- A cover for the motor and cables that hang out of the underside of a robot link.
- Datum: the link's milled face, tilted 17° from level. u runs along the link on its centreline, v across, n outward from the face. Sizes in mm.
- Opening: u = 24 to 334, up to 216 wide.
- Ten M5 threads, 12 deep, at (u, v) = (10, ±55), (45, ±126), (145, ±117), (250, ±107), (333, ±55). A flat rubber gasket, 1.2 thick when squeezed, lies between.
- Motor: upright, so 17° off n, up to 110 square. Its end is centred at u = 119, n = 93. Plugs stand out 78 from its axis toward u = 0.
- Cables bow down to n = 50 near u = 226.
- Purge air inside at up to 5 mbar must stay in. Paint mist and solvent outside; it must wipe clean and shed drips.
- 150 a year. It comes off for service.

The motor's end is the deepest thing to cover and stands at an angle to the face, so a box square to the face would waste depth. I make the cup's floor level instead, square to the motor, about 19 mm below its end. The air can pass there and the cables have room.

The shape is deep and closed with one open side, which suits sand casting in A356 at this volume. Sheet metal would need welded corners that hold paint. The wall is 5 mm, the flanks lean in 3° and the edges are rounded, so the pattern draws and a cloth runs over it. Where the walls meet the rim, a sharp corner would hold paint and might crack as the casting cools, so a 3 mm fillet runs all round the foot. At u = 250 the spot faces start only 1.4 mm from the wall, so there the cutter comes down through the fillet, which would otherwise lie under the screw heads' edge.

The rim is 6 mm thick and follows the ten screws. Its face is milled flat for the gasket. Each head gets a 12 mm spot face 1.5 mm deep, because a rough cast surface would tilt the screw and let the seal leak.

The model, in FreeCAD:

```python
"""Cup, built on its own gasket face: x is u, y is v, and z is n less the gasket's 1.2.
CUP_RIM and CUP_SIDE are (x, z) in the link's frame, where z is up and u runs toward -x."""

import math
import FreeCAD as App
import Part
from FreeCAD import Vector

DRAFT = 1.2
GASKET_GAP = 1.2
CUP_SLANT, CUP_RIM = 17, (-775, 196)
CUP_SIDE = [(-1078, 330), (-992, 118), (-838, 118), (-785, 240), (-785, 330)]


def sind(a):
    return math.sin(math.radians(a))


def cosd(a):
    return math.cos(math.radians(a))


def tand(a):
    return math.tan(math.radians(a))


def belt(wheels, inset=0, z=0):
    """The outline of a belt laid anticlockwise round circles (x, y, r), at height z."""
    wheels = [(x, y, r - inset) for x, y, r in wheels]
    touch = [math.degrees(math.atan2(y1 - y0, x1 - x0) - math.acos((r0 - r1) / math.hypot(x1 - x0, y1 - y0)))
             for (x0, y0, r0), (x1, y1, r1) in zip(wheels, wheels[1:] + wheels[:1])]

    def on_wheel(k, angle):
        x, y, r = wheels[k]
        return Vector(x + r * cosd(angle), y + r * sind(angle), z)

    edges = []
    for k in range(len(wheels)):
        start, sweep = touch[k - 1], (touch[k] - touch[k - 1]) % 360
        end = on_wheel(k, touch[k])
        edges.append(Part.Arc(on_wheel(k, start), on_wheel(k, start + sweep / 2), end).toShape())
        edges.append(Part.LineSegment(end, on_wheel((k + 1) % len(wheels), touch[k])).toShape())
    return Part.Wire(edges)


def profile(corners, inset=0):
    """The closed run of points of a polygon through (x, y), set in by inset."""
    points = [Vector(x, y, 0) for x, y in corners]
    way = math.copysign(1, sum(a.cross(b).z for a, b in zip(points, points[1:] + points[:1])))
    moved = []
    for k in range(len(points)):
        a = (points[k] - points[k - 1]).normalize()
        b = (points[(k + 1) % len(points)] - points[k]).normalize()
        moved.append(points[k] + Vector(0, 0, way).cross(a + b) * (inset / (1 + a.dot(b))))
    return moved + moved[:1]


def mirrored(half):
    """Corners on one side of the x axis, and their mirror images."""
    return half + [(x, -y) for x, y in half[::-1]]


# The gasket face in the link's frame
normal = Vector(-sind(CUP_SLANT), 0, -cosd(CUP_SLANT))
face = App.Placement(Vector(CUP_RIM[0], 0, CUP_RIM[1]) + normal * GASKET_GAP,
                     App.Rotation(Vector(-cosd(CUP_SLANT), 0, sind(CUP_SLANT)), Vector(0, 1, 0), normal, "ZXY"))

rim = [(32, -106, 30), (240, 0, 116), (32, 106, 30)]
t = 6
screws = mirrored([(10, 55), (45, 126), (145, 117), (250, 107), (333, 55)])
SCREW_HOLE = 5.5  # clearance for M5
COVER_WALL = 5
HEAD_SEAT = (12, 1.5)  # the spot face under each rim screw's head: diameter, depth
FOOT_FILLET = 3  # outside, where the walls meet the rim


def wedge(side, half, lean, radius, inset=0):
    """A cover's side view drawn out both ways, with flanks that lean in toward its crown and rounded edges."""
    root, crown = side[0][1], side[1][1]
    ends = [(half + abs(root - crown) * 1.1 * tand(lean), 1.1 * root - 0.1 * crown),
            (half - abs(root - crown) * 0.1 * tand(lean), 1.1 * crown - 0.1 * root)]
    ends += [(-y, z) for y, z in ends[::-1]]
    reach = half + 50
    along = Part.Face(Part.makePolygon([Vector(p.x, -reach, p.y) for p in profile(side, inset)]))
    across = Part.Face(Part.makePolygon([Vector(-1200, p.x, p.y) for p in profile(ends, inset)]))
    cover = along.extrude(Vector(0, 2 * reach, 0)).common(across.extrude(Vector(2400, 0, 0)))
    return cover.makeFillet(radius - inset, cover.Edges)


def body_above(z, inset=0):
    """The cup's body on its gasket face, from height z up."""
    body = wedge(CUP_SIDE, 92, 3, 24, inset).transformed(face.inverse().toMatrix())
    return body.common(Part.makeBox(1000, 1000, 1000, Vector(-500, -500, z)))


# The outside as cast
flange = Part.makeLoft([belt(rim), belt(rim, t * tand(DRAFT), t)], True, True)
outside = body_above(1).fuse(flange).removeSplitter()
rim_top = next(f for f in outside.Faces if abs(f.CenterOfMass.z - t) < 0.01)
foot = [e for w in rim_top.Wires if not w.isSame(rim_top.OuterWire) for e in w.Edges]
outside = outside.makeFillet(FOOT_FILLET, foot)

# The room, drawn straight down through the rim
room = body_above(t, COVER_WALL)
mouth = min(room.Faces, key=lambda f: f.CenterOfMass.z)
room = room.fuse(mouth.extrude(Vector(0, 0, -(t + 1)))).removeSplitter()

shell = outside.cut(room)
for x, y in screws:
    hole = Part.makeCylinder(SCREW_HOLE / 2, t + 1.5, Vector(x, y, -1))
    # the cutter comes down through the fillet
    seat = Part.makeCylinder(HEAD_SEAT[0] / 2, HEAD_SEAT[1] + FOOT_FILLET, Vector(x, y, t - HEAD_SEAT[1]))
    shell = shell.cut(hole).cut(seat)

result = shell.removeSplitter()
Part.show(result)
```
